Joins the two sleeve tubes of a washing drone's spray lance in one line.

- Datum: front end of the rear tube, on the common axis. This tube is 30 mm outside with a 1 mm wall.
- The front tube is 25 mm outside with a 1 mm wall, and begins 2 mm ahead of the datum.
- A water pipe is pushed through from the rear after the tubes are joined. It carries rubber discs 23.4 mm across.
- For service, once the fittings at the lance's tip are off, the front tube should come free of this joint by hand.
- About 0.5 kg hangs ahead of the joint, centred 0.4 m out: 2 N m in flight, 6 N m in a 3 g landing. The jet's recoil goes through the water pipe, not through this joint.
- Vibration from the rotors, water and detergent.
- 150 a year.

Two thin tubes of different size have to be held straight and without play. Glue would hold but not come apart, and screws into a 1 mm wall would work loose. I clamp both in one milled block of 6061.

- It is 52 mm long, with a 25 mm seat for each tube. In a landing, 6 N m over that length presses with about 350 N at either end of a seat.
- The bores are 0.15 mm over the tubes' nominal size. A drawn tube can be 0.1 mm over that size, which is 0.05 mm too thick for a bore only 0.05 mm over; here it has 0.05 mm to spare. On a tube 0.1 mm under size the pinch has 0.25 mm to close. That narrows the slit by about 0.8 mm at the bore and 1.5 mm at the ears' ends, so it stays open.
- A 2 mm web between the seats sets how deep each tube goes. Its 23.5 mm bore closes with the seats, to about 23.25 mm on the smallest tubes. That squeezes the rubber discs by 0.15 mm as they pass, less than the front tube's 23 mm bore does.
- One 2 mm slit runs the whole length between two ears. Each tube has its own M4 pinch screw, 14 mm from the middle. The front one can be a thumb screw, so that tube is freed by hand. How easily it slides while the rear screw stays tight is to be tested. Closing the front seat by itself on the smallest tube takes roughly 400 N, or 0.3 N m on the screw, and more while a rear tube over its size holds the slit open; whether fingers then hold that tube without play is to be tested too.
- The ring is 36 mm outside, which leaves 2.9 mm round the larger tube.

CAD program (CadQuery, mm):

```python
"""Lance coupling. X runs forward on the tubes' common axis, from the middle of the web, 1 mm ahead of the rear tube's front end.
The ears are drawn downward; on the drone they point up."""

import math
import cadquery as cq

CLEAR = {3: 3.4, 4: 4.5}  # clearance holes
LEAD_IN = 0.4
BOOM_D, BOOM_X = 30, (-95, 400)
WAND_D = 25
WAND_X = (402, 990)
EAR_W, EAR_DROP, PINCH_Z, SLIT = 16, 30, -24, 2
CLAMP_PLAY = 0.15  # over a tube's nominal size, because a drawn tube can be 0.1 over it
COUPLING_L, COUPLING_D, COUPLING_BORE, COUPLING_SCREW_X = 52, 36, 23.5, 14


def pinch_ring(diameter, length):
    """A ring with the two ears of a pinch clamp under it."""
    ears = (
        cq.Workplane("YZ")
        .center(0, -EAR_DROP / 2)
        .rect(EAR_W, EAR_DROP)
        .extrude(length / 2, both=True)
        .edges("|X").edges("<Z")
        .fillet(2)
    )
    root_z = -math.sqrt((diameter / 2) ** 2 - (EAR_W / 2) ** 2)
    roots = cq.selectors.BoxSelector((-1, -EAR_W / 2 - 0.1, root_z - 0.1), (1, EAR_W / 2 + 0.1, root_z + 0.1))
    return (
        cq.Workplane("YZ")
        .circle(diameter / 2)
        .extrude(length / 2, both=True)
        .union(ears)
        .edges("|X").edges(roots)
        .fillet(5.5)
    )


def pinch(body, length, xs, toward=1):
    """The body with the slit between its ears, and a clearance and a tapped hole for each pinch screw, which points toward this side."""
    slit = cq.Workplane("XY").box(length, SLIT, EAR_DROP).translate((0, 0, -EAR_DROP / 2))
    screws = cq.Workplane("XZ").pushPoints([(x, PINCH_Z) for x in xs])
    clearance = screws.circle(CLEAR[4] / 2).extrude(toward * EAR_W)
    tapped = screws.circle(2).extrude(-toward * EAR_W)
    return body.cut(slit).cut(clearance).cut(tapped)


COUPLING_WEB = WAND_X[0] - BOOM_X[1]

end, web, boom, wand = COUPLING_L / 2, COUPLING_WEB / 2, (BOOM_D + CLAMP_PLAY) / 2, (WAND_D + CLAMP_PLAY) / 2
bore = (
    cq.Workplane("XY")
    .polyline([(-end, 0), (-end, boom + LEAD_IN), (LEAD_IN - end, boom), (-web, boom), (-web, COUPLING_BORE / 2), (web, COUPLING_BORE / 2), (web, wand),
               (end - LEAD_IN, wand), (end, wand + LEAD_IN), (end, 0)])
    .close()
    .revolve(360, (0, 0, 0), (1, 0, 0))
)
coupling = pinch_ring(COUPLING_D, COUPLING_L).cut(bore)

result = pinch(coupling, COUPLING_L, [-COUPLING_SCREW_X, COUPLING_SCREW_X], -1)
```
